- Two dividers stand back to back between the left and right bays of a battery frame. One design serves both; the second is turned 180° about its long axis.
- Datum: x from the plane where they touch, y back from the frame's front, z up from its underside. Floor at z 1.2, ceiling at 128.8.
- Two 10 kg modules run beside each, in bays z 1.2 to 64.4 and 65.6 to 128.8. Their inner sides lie at x 3. They must stop with their rear ends at y 557, pushed by hand with up to 100 N.
- Each module has a rebate 12 wide and 5 high along its lower inner edge. Its latch bolt comes within 0.5 of the floor from y 10 to 14, then slopes up to 5 above it at y 26. The modules beside the turned divider run upside down, with rebate and bolt at the top.
- A shelf's 1.2 mm flange lies against each divider at z 64.4 to 77.9; counted on the turned part itself, that is z 52.1 to 65.6.
- Bulkhead face: y 558.2.
- 4,000 a year.

One part in two positions sets the layout: whatever touches the shelves must also fit upside down. So there are two rows of seven rivet holes, at z 72.9 and 57.1, mirrored about mid-height. One rivet then passes through both dividers and both shelves' flanges.

It is 1.2 mm galvanised sheet, turret-punched and bent, which spares a die more than half a metre long.

Two pressed ribs, at the middle of each bay's height, stand 1.4 mm proud. That is 0.2 mm more than the shelf's flange, so a module rubs on a smooth rib and not on the flange's edge. It keeps 0.4 mm of play there.

The 13.5 mm foot lies under the module's rebate. It starts at y 30, behind the latch bolt, which would strike it forward of y 16.

At the rear a flange turns across the module's path, with its face at y 557. It lies flat on the bulkhead, which backs it when a module is pushed home.

CAD program (FreeCAD, mm):

```python
"""Divider. Two stand back to back, one turned over. The rear flange is the modules' stop."""

import math

import FreeCAD as App
import Part
from FreeCAD import Vector

RIGHT = Vector(1, 0, 0)
FRONT = Vector(0, -1, 0)
UP = Vector(0, 0, 1)
SIDES = (1, -1)
HEIGHT = 130
SHEET = 1.2
BEND = 2 * SHEET  # outside radius
MID_Z = HEIGHT / 2
CEILING_Z = HEIGHT - SHEET
SHELF_Z = MID_Z + SHEET / 2  # upper face
FLANGE, FLANGE_FIX = 13.5, 8.5  # a flange's edge and its fasteners, from the outside of the bend
RIB_Y, RIB_L, RIB_W, RIB_R, RIB_H = 272, 516, 6, 2, 1.4  # guide ribs of the dividers, proud of the shelves' flanges
INNER_FLANGE_Y = (30, 554)
STOP_FLANGE_Z = (8, HEIGHT - 8)
MODULE_L = 557
RIB_ZS = [MID_Z + s * (SHELF_Z - SHEET) / 2 for s in SIDES]
BULKHEAD_Y = MODULE_L + SHEET
SINK_D = 4.7
RIVET_HOLE_D = 3.1
SPINE_RIVET_YS = [36, 44] + [108 + 90 * k for k in range(5)]
SHELF_FIX_YS = [22, *SPINE_RIVET_YS[1:]]
STOP_RIVET_ZS = (-48, -16, 16, 48)

SPINE_RIVET_Z = SHELF_Z - SHEET + FLANGE_FIX
FOOT_RIVETS = [Vector(FLANGE_FIX, y, 2 * SHEET) for y in SPINE_RIVET_YS]
STOP_RIVETS = [Vector(FLANGE_FIX, MODULE_L, MID_Z + z) for z in STOP_RIVET_ZS]
SPINE_RIVETS = [Vector(-SHEET, y, z) for y in SHELF_FIX_YS for z in (SPINE_RIVET_Z, HEIGHT - SPINE_RIVET_Z)]


def span(pair):
    return pair[1] - pair[0]


def rivet_hole(spot, out):
    """A countersunk hole through the sheet; out points out of the countersunk face."""
    hole = Part.makeCylinder(RIVET_HOLE_D / 2, 2 * SHEET, spot, -out)
    sink = Part.makeCone(SINK_D / 2, RIVET_HOLE_D / 2, (SINK_D - RIVET_HOLE_D) / 2, spot, -out)
    return [hole, sink]


def fold(corner, web_dir, web, along):
    """Bent sheet: a flange to the right of the corner and a web along web_dir, both measured from the outside."""

    def at(x, h):
        return corner + RIGHT * x + web_dir * h

    outer = BEND - BEND * math.sqrt(0.5)
    inner = BEND - (BEND - SHEET) * math.sqrt(0.5)
    edges = [
        Part.Arc(at(0, BEND), at(outer, outer), at(BEND, 0)).toShape(),
        *Part.makePolygon([at(BEND, 0), at(FLANGE, 0), at(FLANGE, SHEET), at(BEND, SHEET)]).Edges,
        Part.Arc(at(BEND, SHEET), at(inner, inner), at(SHEET, BEND)).toShape(),
        *Part.makePolygon([at(SHEET, BEND), at(SHEET, web), at(0, web), at(0, BEND)]).Edges,
    ]
    return Part.Face(Part.Wire(edges)).extrude(along)


def emboss(x, z):
    """A pressed form with walls at 45 degrees that rises from x, on a straight foot as deep as the sheet."""
    length, width = RIB_L + 2 * RIB_H, RIB_W + 2 * RIB_H
    form = Part.makeBox(SHEET + RIB_H, length, width, Vector(x - SHEET, RIB_Y - length / 2, z - width / 2))
    form = form.makeFillet(RIB_R + RIB_H, [e for e in form.Edges if e.BoundBox.XLength > SHEET])
    return form.makeChamfer(RIB_H, [e for e in form.Edges if e.BoundBox.XMin > x + RIB_H / 2])


divider = Part.makeBox(SHEET, BULKHEAD_Y - BEND, CEILING_Z - SHEET - BEND, Vector(0, 0, SHEET + BEND))
foot_flange = fold(Vector(0, INNER_FLANGE_Y[0], SHEET), UP, MID_Z - SHEET, Vector(0, span(INNER_FLANGE_Y), 0))
stop_flange = fold(Vector(0, BULKHEAD_Y, STOP_FLANGE_Z[0]), FRONT, FLANGE, Vector(0, 0, span(STOP_FLANGE_Z)))
divider = divider.fuse(foot_flange).fuse(stop_flange).removeSplitter()

divider = divider.multiFuse([emboss(SHEET, z) for z in RIB_ZS]).removeSplitter()
divider = divider.cut([emboss(0, z) for z in RIB_ZS])

holes = [Part.makeCylinder(RIVET_HOLE_D / 2, 3 * SHEET, p, RIGHT) for p in SPINE_RIVETS]
for p in FOOT_RIVETS:
    holes += rivet_hole(p, UP)
for p in STOP_RIVETS:
    holes += rivet_hole(p, FRONT)
divider = divider.cut(holes)

result = divider
Part.show(result)
```
